Wanted: a filler for the gap between two plates under a quadcopter's motor, so that tightening the motor screws does not bend the plates. 2,000 a year.

- The plates are held 5 mm apart by two arm strips, 1.5 mm thick, whose height is measured in each batch. The plates should grip the strips before the filler.
- From the motor axis, x outward: the strips' centre planes pass (0, ±6.15) and converge outward at 15 degrees each.
- Two M2 screws pass at (±4.5, 0), each pulling about 150 N.
- A shaft clip needs 4.2 mm clear on the axis.
- The motor above may bring it to 80 °C.

The gap is a wedge, so the spacer is one too: 10 mm long, with 0.15 mm of play to each strip. Bosses of 2.7 mm radius carry it round both screws.

Height is what matters. At 4.95 mm it sits 0.05 mm below the strips, so the plates close on the strips first and then land on the spacer, which stops their bending. The height is reset for each batch of strips and every piece is gauged to +0.03 and -0.08 mm. With +0.08 mm the tallest would stand 0.03 mm proud, and the plates would grip it before the strips, which the brief rules out. A piece over 4.98 mm is therefore rubbed down or scrapped, so that even the tallest stays 0.02 mm below the strips.

That resetting favours printing over a mould. It is printed flat and solid, so the screws squeeze the layers together: 300 N on roughly 100 mm² is about 3 MPa. PLA would soften at 80 °C; ABS stays firm, though its creep under this load is to be tested. The 2.4 mm screw holes allow for print error.

CAD program (FreeCAD, mm):

```python
"""Motor spacer."""

import math
import FreeCAD as App
import Part
from FreeCAD import Vector

SHEET = 1.5
CUTTER_R = 0.8  # radius of the wedge's corners
MOTOR_R = 68.3
CROSS_R = 25
BOW_R, BOW_ANGLE = 165, 15  # an arc in the middle, straight beyond it
BAND = 5
CROSS_U = CROSS_R / math.sqrt(2)
CROSS_ANGLE = math.degrees(math.asin(CROSS_U / BOW_R))
BOW_S = BOW_R * math.radians(BOW_ANGLE)
BOW_APEX = CROSS_U + BOW_R * (1 - math.cos(math.radians(CROSS_ANGLE)))
MOTOR_S = BOW_S + (MOTOR_R - BOW_R * math.sin(math.radians(BOW_ANGLE))) / math.cos(math.radians(BOW_ANGLE))
MOTOR_PCD = 9  # the 9 mm M2 circle of 1404 motors
CLIP_CLEAR = 4.2
SPACER_L, SPACER_BOSS, SPACER_PLAY, SPACER_HOLE = 10, 2.7, 0.15, 2.4
SPACER_H = BAND - 0.05  # the plates pinch the strips first; the spacer ends their bending and takes the rest of the clamp
# The height is gauged to +0.03 and -0.08, so that even the tallest spacer stays 0.02 below the strips
BLEND_R = 1  # blends the bosses into the wedge


def on_bow(s):
    """The place of station s on a bowed strip: x along it, y outward, from its middle."""
    angle = max(-BOW_S, min(BOW_S, s)) / BOW_R
    arc = App.Placement(
        Vector(BOW_R * math.sin(angle), BOW_R * (math.cos(angle) - 1), 0),
        App.Rotation(Vector(0, 0, 1), -math.degrees(angle)),
    )
    return arc * App.Placement(Vector(s - angle * BOW_R, 0, 0), App.Rotation())


# a strip's motor tab, seen from the motor's axis
TAB_AT = App.Placement(Vector(-MOTOR_R, BOW_APEX, 0), App.Rotation()) * on_bow(MOTOR_S)


def beside_tab(along, out):
    return TAB_AT.multVec(Vector(along, out, 0))


def short_arc(centre, radius, start, end):
    """The shorter arc about centre from start to end."""
    middle = centre + ((start - centre) + (end - centre)).normalize() * radius
    return Part.Arc(start, middle, end).toShape()


# The wedge's corners on the +y side, and the centres of their rounding
wide, narrow = [beside_tab(a, -SHEET / 2 - SPACER_PLAY) for a in (-SPACER_L / 2, SPACER_L / 2)]
wide_c = Vector(wide.x + CUTTER_R, wide.y - CUTTER_R / math.tan(math.radians(90 - BOW_ANGLE) / 2), 0)
narrow_c = Vector(narrow.x - CUTTER_R, narrow.y - CUTTER_R / math.tan(math.radians(90 + BOW_ANGLE) / 2), 0)
to_flank = TAB_AT.Rotation.multVec(Vector(0, CUTTER_R, 0))

left = Vector(-MOTOR_PCD / 2, 0, 0)
right = Vector(MOTOR_PCD / 2, 0, 0)
reach = SPACER_BOSS + BLEND_R

# The left blend touches the boss and the wedge's straight end
left_x = wide.x - BLEND_R
left_c = Vector(left_x, math.sqrt(reach**2 - (left_x - left.x) ** 2), 0)
left_boss = left + (left_c - left) * (SPACER_BOSS / reach)
left_end = Vector(wide.x, left_c.y, 0)

# The right blend touches the boss and the wedge's rounded corner
corner_reach = CUTTER_R + BLEND_R
span = (narrow_c - right).Length
u = (narrow_c - right) * (1 / span)
along = (reach**2 - corner_reach**2 + span**2) / (2 * span)
right_c = right + u * along + Vector(u.y, -u.x, 0) * math.sqrt(reach**2 - along**2)
right_boss = right + (right_c - right) * (SPACER_BOSS / reach)
right_end = narrow_c + (right_c - narrow_c) * (CUTTER_R / corner_reach)

wide_end = wide_c - Vector(CUTTER_R, 0, 0)
half = [
    short_arc(right_c, BLEND_R, right_boss, right_end),
    short_arc(narrow_c, CUTTER_R, right_end, narrow_c + to_flank),
    Part.LineSegment(narrow_c + to_flank, wide_c + to_flank).toShape(),
    short_arc(wide_c, CUTTER_R, wide_c + to_flank, wide_end),
    Part.LineSegment(wide_end, left_end).toShape(),
    short_arc(left_c, BLEND_R, left_end, left_boss),
]
other_half = [edge.mirror(Vector(0, 0, 0), Vector(0, 1, 0)) for edge in reversed(half)]
left_tip, right_tip = [
    Part.Arc(p, Vector(x, 0, 0), Vector(p.x, -p.y, 0)).toShape()
    for p, x in ((left_boss, left.x - SPACER_BOSS), (right_boss, right.x + SPACER_BOSS))
]
outline = Part.Wire(half + [left_tip] + other_half + [right_tip])
spacer = Part.Face(outline).extrude(Vector(0, 0, SPACER_H))

spacer = spacer.cut(Part.makeCylinder(CLIP_CLEAR / 2, SPACER_H + 2, Vector(0, 0, -1)))
for centre in (left, right):
    spacer = spacer.cut(Part.makeCylinder(SPACER_HOLE / 2, SPACER_H + 2, centre - Vector(0, 0, 1)))

result = spacer
Part.show(result)
```
